A removable marker disc tops a small robot, and people lift the robot by it. This part joins the disc to one of the two front posts. Depths are from the disc's underside.

- Disc: 4.5 mm hole. An M4 countersunk screw comes through it and reaches 4.1 mm deep.
- Post: M4 threaded rod whose end stands at 5.5 mm and is chamfered 0.4 mm, to a face 3.2 mm in diameter. It has a groove 2.6 mm in diameter and 2.2 mm wide, centred at 8 mm.
- The post's end must set the disc's height.
- An M3 × 4 set screw with a dog 2 mm in diameter and 1 mm long engages the groove. It must face outward, reachable with a hexagon key.
- The part stays on the disc when the marker is taken off.
- Lifting: 15.7 N, at worst all on one post.
- 100 a year.

The screw has to be turned to face outward and held there, so the collar is made from hexagon bar, 10 mm across flats: a spanner holds it, and the screw enters square to a flat. 6061-T6 turns and taps easily and needs no coating indoors.

It is 11 mm long. From below, a 4.2 mm bore 5.5 mm deep slips over the post, with a 0.5 mm lead-in. It ends at a plain ledge 0.5 mm thick, which stops the post's 3.2 mm end and so sets the height. If the M4 thread from above ran down to the bore, turning the collar to face outward could screw it onto the post, which has the same thread, by 0.7 mm a turn, while the dog has only 0.1 mm to spare either way in the groove. So the 3.3 mm tapping hole stops 5 mm from the top and goes on at 2.5 mm. Both sides of the ledge are milled flat: the point of a 4.2 mm drill would rise 0.5 mm by the edge of the 2.5 mm hole and leave no ledge there. The M4 thread is milled too, full to 4.3 mm: even a bottoming tap can leave two pitches unfinished above the ledge, and with 5 - 1.4 = 3.6 mm of full thread the disc screw could jam before it clamps the disc. The disc screw uses 4.1 mm of the thread and stays clear of the post.

The M3 cross thread lies 3 mm from the lower end, level with the groove, and has 2.9 mm of wall. The dog carries the lift in shear: 15.7/3.14 = 5 MPa. Backing the screw out by the groove's 0.7 mm depth takes 1.4 turns and frees the post, which the ledge keeps out of the M4 thread.

CAD program (CadQuery, mm):

```python
"""Disc collar. Its lower end is z = 0; the disc's underside is z = 11."""

import math
import cadquery as cq

M2 = 2
M3 = 3
M4 = 4
PITCH = {M2: 0.4, M3: 0.5, M4: 0.7}
LEAD = 0.5  # lead-in chamfer
COLLAR_AF, COLLAR_L, COLLAR_CHAMFER = 10, 11, 1
COLLAR_BORE, COLLAR_ON_ROD, COLLAR_SCREW_Z = 4.2, 5.5, 3
COLLAR_THREAD = 4.3  # full thread for the disc screw, milled
LEDGE_T, LEDGE_BORE = 0.5, 2.5  # flat on both sides; stops the post's end short of the M4 thread
COLLAR_CORNERS = COLLAR_AF / math.cos(math.radians(30))
length = COLLAR_L

hexagon = cq.Workplane("XY").polygon(6, COLLAR_CORNERS).extrude(length)
screw = (
    cq.Workplane("XZ", origin=(0, COLLAR_AF / 2, COLLAR_SCREW_Z))
    .circle(M3 / 2)
    .extrude(COLLAR_AF / 2)
)

collar = (
    cq.Workplane("XY")
    .circle(COLLAR_CORNERS / 2)
    .extrude(length)
    .edges("%CIRCLE")
    .chamfer(COLLAR_CHAMFER)
    .intersect(hexagon)
    .faces(">Z").workplane()
    .hole(M4, COLLAR_THREAD)
    .faces(">Z").workplane()
    .hole(M4 - PITCH[M4], COLLAR_L - COLLAR_ON_ROD - LEDGE_T)
    .faces(">Z").workplane()
    .hole(LEDGE_BORE)
    .faces("<Z").workplane()
    .cskHole(COLLAR_BORE, COLLAR_BORE + 2 * LEAD, 90, depth=COLLAR_ON_ROD)
    .cut(screw)
)

result = collar
```
